A cylindrical battery, 144 mm in diameter and weighing 2.3 kg, sits in a sealed tube of 148 mm bore. At each end, 4 mm separates it from the rim of an end cap, a flat ring 120 mm inside and nearly 150 mm outside. Something has to fill that gap, so that the battery cannot knock when the gear lands on deck at 3 g, and take up small differences in length. The battery's leads loop out to 50 mm from the axis and must stay free. Four are needed a year, and the place is dry.

The gap varies a little with every battery, so the filler has to be soft and fitted under compression. I use foam 6 mm thick: in a 4 mm gap it is squeezed by a third and keeps pressing if the battery is slightly short.

It is a flat ring, 146 mm outside, which drops into the bore with 1 mm to spare all round. The 112 mm hole passes the leads with 6 mm in hand and brings the foam 4 mm inside the cap's rim, so the rim's inner edge never touches the battery.

At 3 g the battery pushes with 68 N on about 5,000 mm² of squeezed foam, or 14 kPa. Laser cutting from self-adhesive sheet needs no tool, and the glue holds each ring to its cap.

The model, in CadQuery:

```python
"""Pack cushion."""

import cadquery as cq

CUSHION = (146, 112, 6)

bore = CUSHION[1]
outside = CUSHION[0]
thickness = CUSHION[2]

result = cq.Workplane("XY").circle(outside / 2).circle(bore / 2).extrude(thickness)
```
